- Carries the two ball bearings of a driven wheel and, when the rubber-mounted axle bottoms out, acts as its stop.
- Datum: the wheel's axle; z = 0 on the drive bracket's outer face, z toward the wheel.
- Bracket: 35 mm register, 3 mm deep; four M4 threads on a 44 mm circle at 45°.
- Bearings: 17 × 30 × 7 mm, at z = -3 to 4 and 11.5 to 18.5, a spacer between. The inner rings are pressed on the hub, so the outer rings must slide.
- Hub: 21 mm collar from z = 18.5, 58 mm flange from z = 21. It is already in the housing when that is bolted on, so the screws go in through four 8 mm holes in its flange, on the same 44 mm circle.
- Body panel: z = 4.5 to 7, with a 55 mm hole round the axle. Contact after 1.5 mm of travel. A felt dust ring is cut to suit this part.
- Load: up to 450 N across the axle at z = 48.
- Quantity: 400 a year.

The bearing seat must run true to the spigot that centres the housing, so both are turned in one chucking with the flange. Only the four screw holes are left for the mill.

The seat is bored to 30.01 mm, so the outer rings slide. A 1.5 mm lip with a 26 mm bore holds the outer bearing and passes the hub's collar. The spigot is 2.7 mm long in a 3 mm register, so the flange seats and not the spigot's end.

For 1.5 mm of travel in a 55 mm hole the flange is 52 mm across. It is 9 mm thick and covers the panel's edge by 2 mm outward, so contact is square.

At 450 N the outer bearing pushes with 450 × 47.5 / 14.5 = 1,470 N, 6 mm beyond the flange. That bends the 35 mm body, with its 2.5 mm wall, to about 5 MPa, which 6061 carries easily. The body ends at z = 20, 1 mm short of the turning hub.

The part in FreeCAD (millimetres):

```python
"""Bearing housing."""

import math
import FreeCAD as App
import Part
from FreeCAD import Vector

RING_SLIP = 0.01
HUB_BEARING = (17, 30, 7, 21.2)  # 6903
HOUSING_D, HOUSING_SPIGOT, HOUSING_FLANGE, HOUSING_FLANGE_T, HOUSING_END, HOUSING_LIP, HOUSING_LIP_T, HOUSING_CIRCLE = 35, 3, 52, 9, 20, 26, 1.5, 44
HUB_SHOULDER = HOUSING_END - HOUSING_LIP_T
HOUSING_START = 0.3 - HOUSING_SPIGOT  # the flange seats, not the spigot
SLIP = 0.03  # comes off a spigot that centres
CLEAR = {3: 3.4, 4: 4.5, 5: 5.5}


def polar(r, degrees):
    return r * math.cos(math.radians(degrees)), r * math.sin(math.radians(degrees))


def circle_of(diameter, count, start=0):
    return [polar(diameter / 2, start + 360 * k / count) for k in range(count)]


def chamfered(points):
    """An outline in which a corner (r, z, c) is broken by c."""
    out = []
    for k, p in enumerate(points):
        if not any(p[2:]):
            out.append(p[:2])
            continue
        for q in (points[k - 1], points[(k + 1) % len(points)]):
            share = p[2] / math.dist(p[:2], q[:2])
            out.append((p[0] + (q[0] - p[0]) * share, p[1] + (q[1] - p[1]) * share))
    return out


def half_section(*points):
    """The sketch of a round piece, as radius and height."""
    corners = [Vector(r, 0, z) for r, z in chamfered(points)]
    return Part.Face(Part.makePolygon(corners + corners[:1]))


spigot, body, seat = (HOUSING_D - SLIP) / 2, HOUSING_D / 2, (HUB_BEARING[1] + RING_SLIP) / 2
section = half_section((seat, HOUSING_START, 0.5), (spigot, HOUSING_START, 0.5), (spigot, 0), (HOUSING_FLANGE / 2, 0, 0.5), (HOUSING_FLANGE / 2, HOUSING_FLANGE_T, 0.5),
                       (body, HOUSING_FLANGE_T), (body, HOUSING_END, 0.5), (HOUSING_LIP / 2, HOUSING_END), (HOUSING_LIP / 2, HUB_SHOULDER), (seat, HUB_SHOULDER))
housing = section.revolve(Vector(0, 0, 0), Vector(0, 0, 1), 360)
holes = [Part.makeCylinder(CLEAR[4] / 2, HOUSING_FLANGE_T + 2, Vector(x, y, -1)) for x, y in circle_of(HOUSING_CIRCLE, 4, 45)]
housing = housing.cut(holes)

result = housing
Part.show(result)
```
